Air at up to 1.3 bar, and a vacuum of 0.6 bar, must lengthen and shorten a flexible chamber along the back of a finger, and so curl and straighten it. The chamber is built from repeated sections, one every 20 mm, joined airtight for good; this is that section, 420,000 a year. A rigid clip 8 mm long holds each joint, with a web 1.2 mm thick at its middle, open below, that fits a neck of 13.4 mm diameter. Between clips 12 mm are free to work. There the section bends by up to 43° about a strip 12.35 mm below its axis, and should give about 20 N of thrust at 1 bar. Neighbouring fingers leave 23 mm of width. The moulder can't blow-mould elastomers, and can strip a part off its core only if it stretches by no more than half.

The thrust sets the mean bore: 20 N at 1 bar needs 200 mm², and folds of 19.5 mm over necks of 13.4 mm give 197 mm², measured to the middle of a 0.6 mm wall. Four folds at a pitch of 3 mm fill the free 12 mm. At 43° the axis must grow by 12.35 × 0.75 = 9.3 mm, so the material has to be soft and stretch far: styrenic TPE of 90 Shore A.

It is injection-moulded on a core and blown off with air. The core's ribs are 18.3 mm and the neck's bore 12.2 mm, which is the full 50% of stretch and fixes how deep the folds can be. The core has to be held at the mouth's end, so that its ribs leave through the mouth: the spigot's bore is only 11.4 mm, and would have to stretch by 61% to pass them. Crests are rounded to 1.1 mm and grooves to 0.4 mm outside.

One end is a plain mouth. The other is a spigot of 12.6 mm, 0.4 mm tight in the next mouth, with a lead-in, welded over 4 mm. That lap lies under the clip's web, where the wall is doubled and nothing flexes.

CAD program (CadQuery, mm):

```python
"""Bellows."""

import math
import cadquery as cq

PITCH = 20
FOLD = 3
FOLDS = 4
CREST_D = 19.5
CREST_R = 1.1
GROOVE_R = 0.4
NECK_D = 13.4
BELLOWS_WALL = 0.6
MOUTH_LENGTH = 7
SPIGOT_LAP = 4
SPIGOT_TIGHT = 0.4  # on the diameter, in the mouth that it is welded into: the mouth may keep 3% of its stretch
COLLAR_LENGTH = PITCH - FOLDS * FOLD


def folds(outline, start, fold, inset):
    """The outline of a section's folds from x = start, each that long, as arcs and flanks; inset gives the inner face."""
    crest_y, groove_y = CREST_D / 2 - CREST_R, NECK_D / 2 + GROOVE_R
    rise = crest_y - groove_y
    flank = math.atan2(rise, fold / 2) + math.asin((CREST_R + GROOVE_R) / math.hypot(rise, fold / 2))
    crest, groove = CREST_R - inset, GROOVE_R + inset

    def on_groove(x, angle):
        return x + groove * math.sin(angle), groove_y - groove * math.cos(angle)

    def on_crest(x, angle):
        return x + crest * math.sin(angle), crest_y + crest * math.cos(angle)

    for k in range(FOLDS):
        a, b, c = (start + fold * (k + part) for part in (0, 0.5, 1))
        outline = (
            outline.threePointArc(on_groove(a, flank / 2), on_groove(a, flank))
            .lineTo(*on_crest(b, -flank))
            .threePointArc(on_crest(b, 0), on_crest(b, flank))
            .lineTo(*on_groove(c, -flank))
            .threePointArc(on_groove(c, -flank / 2), on_groove(c, 0))
        )
    return outline


def bellows_body(inset=0, past=0):
    """The repeated section as a solid about x, with the middle of the clip (here "collar") behind it at x = 0.

    It has a mouth at the rear, and a spigot in front. inset gives the room inside it; past lengthens its open ends.
    """
    neck = NECK_D / 2 - inset
    start = COLLAR_LENGTH / 2
    mouth, end = start - MOUTH_LENGTH - past, start + FOLDS * FOLD
    spigot, shoulder = neck - BELLOWS_WALL + SPIGOT_TIGHT / 2, end + COLLAR_LENGTH - MOUTH_LENGTH
    tip = shoulder + SPIGOT_LAP
    nose = [(tip + past, spigot)] if inset else [(tip - 0.8, spigot), (tip, spigot - 0.3)]

    outline = cq.Workplane("XY").moveTo(mouth, 0).lineTo(mouth, neck).lineTo(start, neck)
    outline = folds(outline, start, FOLD, inset)
    outline = outline.lineTo(end + 0.3 - inset / 4, neck).lineTo(shoulder - inset / 4, spigot)
    for point in nose:
        outline = outline.lineTo(*point)
    return outline.lineTo(nose[-1][0], 0).close().revolve(360, (0, 0, 0), (1, 0, 0))


result = bellows_body().cut(bellows_body(BELLOWS_WALL, 1))
```
